- A robot's wrist fork has a belt drive on its left side; this cover shuts it in.
- Datum: the fork's flat side face, where the wrist's tilt axis crosses it; x toward the elbow, z up.
- The face runs from x = -78 to 246. It is 132 high as far as x = 158, then narrows to 68; the front corners have a radius of 54.
- Eight M4 threads, 9 mm deep: x = -57, z ±39; x = 64 and 140, z ±59; x = 226, z ±30. The gasket is 1 mm thick when squeezed.
- Pulleys at x = 0 and x = 185 stand 14 mm out of the face; a screw head at x = 0 reaches 20.5.
- The wrist works in tight places: stay within 40 mm of the face.
- Knocks against fixtures, dust, splashes. The cover comes off for belt changes.
- 300 a year.

Knocks rule out a thin plastic lid, and the number a year does not pay for die-casting tools. I cast the cover in sand from A356 aluminium with a 4 mm wall. The rim is machined, because the gasket needs it flat.

The outline follows the fork's face. From a low band round the edge, bevels rise to a crown 33 mm from the fork. The inside then clears the pulley's screw head by about 8 mm, and the sloping sides take less room near a fixture than a square box would.

The eight screws stand in wells, with 6 mm of metal under each head. M4 x 14 screws therefore reach 7 mm into the fork, and no head sticks out to catch. Each well's boss is joined to the nearest wall, which stiffens the rim between the screws.

CAD program (CadQuery, mm):

```python
"""Left cover. The origin is on the tilt axis, in the middle of the fork: the fork's side face lies at y = -84, and the cover stands out from it toward -y."""

import math
import cadquery as cq

DRAFT = 1.5
STOCK = 3  # machining allowance on the castings; those of A356 are treated to T6 before they are machined
COVER_WALL = 4
GASKET = 1
FORK_SIDE = 84
FORK_HALF = 66
FORK_NOSE = -78
FORK_CORNER = 54
FORK_FLANK = [(FORK_NOSE, 0, 0), (FORK_NOSE + 1.5, FORK_HALF, FORK_CORNER), (158, FORK_HALF, 150), (246, 34, 22)]  # x, z of the side faces
COVER_ROWS = [(-82, 97, 112, -58, -38), (-28, 99, 116, -58, 12), (27, 100, 117, -56, 34), (82, 100, 117, -50, 40), (137, 99, 116, -37, 39), (192, 94, 110, -22, 29), (248, 85, 91, -12, 14)]  # x, y of band and crown, z of the crown's creases
COVER_SPOTS = [(x, way * z, way * angle) for x, z, angle in ((-57, 39, 140.953), (64, 59, 90), (140, 59, 86.628), (226, 30, 70.017)) for way in (1, -1)]  # x, z of the screws, direction of the nearest wall
COVER_RIM = -(FORK_SIDE + GASKET)


def both_sides(half):
    """A whole outline from its half above the u axis."""
    return [*half, *[(u, -v, r) for u, v, r in reversed(half) if v]]


def inset(points, by):
    """The clockwise outline moved inward."""
    out = []
    for before, (u, v, r), after in zip(points[-1:] + points[:-1], points, points[1:] + points[:1]):
        a = cq.Vector(u - before[0], v - before[1]).normalized()
        b = cq.Vector(after[0] - u, after[1] - v).normalized()
        shift = by / (1 + a.dot(b))
        out.append((u + (a.y + b.y) * shift, v - (a.x + b.x) * shift, r - by if r else 0))
    return out


def outline(points, plane, z=0):
    """A closed wire through corners (u, v, radius), at a height above the plane."""
    wire = cq.Workplane(plane).workplane(offset=z)
    for k, (u, v, r) in enumerate(points):
        p = cq.Vector(u, v)
        before, after = points[k - 1], points[(k + 1) % len(points)]
        a = (cq.Vector(before[0], before[1]) - p).normalized()
        b = (cq.Vector(after[0], after[1]) - p).normalized()
        half = a.getAngle(b) / 2
        run = r / math.tan(half) if r else 0
        start, end = p + a * run, p + b * run
        wire = wire.lineTo(start.x, start.y) if k else wire.moveTo(start.x, start.y)
        if r:
            middle = p + (a + b).normalized() * (r / math.sin(half) - r)
            wire = wire.threePointArc((middle.x, middle.y), (end.x, end.y))
    return wire.close().val()


def drafted(points, plane, z0, z1, angle=DRAFT):
    """A solid on an outline at z0, narrowing toward z1."""
    slim = inset(points, abs(z1 - z0) * math.tan(math.radians(angle)))
    return cq.Workplane(obj=cq.Solid.makeLoft([outline(points, plane, z0), outline(slim, plane, z1)], True))


def cover_body(wall=0):
    """A side cover: a band, then bevels up to a crown that sweeps from low in front to high behind."""
    rim, half = FORK_SIDE + GASKET - STOCK - wall, FORK_HALF + 3
    sections = []
    for x, band, crown, low, top in COVER_ROWS:
        section = [(2 - rim, -half, 0), (-band, -half, 0), (-crown, low, 8), (-crown, top, 8), (-band, half, 0), (2 - rim, half, 0)]
        sections.append(outline(inset(section, wall), cq.Plane.named("YZ"), x))
    body = cq.Workplane(obj=cq.Solid.makeLoft(sections))
    return body.intersect(drafted(inset(both_sides(FORK_FLANK), wall), cq.Plane.named("XZ"), rim, 120))


def lug(width, z0, z1, x, z, angle):
    """A drafted screw boss, tied into the nearest wall."""
    turn = math.radians(angle)
    plane = cq.Plane(origin=(x, COVER_RIM, z), xDir=(math.cos(turn), 0, math.sin(turn)), normal=(0, -1, 0))
    side, r = width / 2 + 1, width / 2
    return drafted([(-side, -side, r), (-side, side, r), (30, side, r), (30, -side, r)], plane, z1, z0)


# The room inside leaves the lugs standing
room = cover_body(COVER_WALL)
for x, z, angle in COVER_SPOTS:
    room = room.cut(lug(11, -STOCK - COVER_WALL - 1, 35, x, z, angle))

cover = cover_body().cut(room)

# Takes the stock off the rim
cover = cover.cut(cq.Workplane("XZ", origin=(0, COVER_RIM, 0)).rect(600, 600).extrude(-10))

# Clearance holes for the M4 screws, and counterbores under their heads
spots = [(x, z) for x, z, angle in COVER_SPOTS]
grip = 7 - GASKET
clearance = cq.Workplane("XZ", origin=(0, COVER_RIM, 0)).pushPoints(spots).circle(4.5 / 2).extrude(grip)
seats = cq.Workplane("XZ", origin=(0, COVER_RIM - grip, 0)).pushPoints(spots).circle(8 / 2).extrude(27)
cover = cover.cut(seats).cut(clearance)

result = cover
```
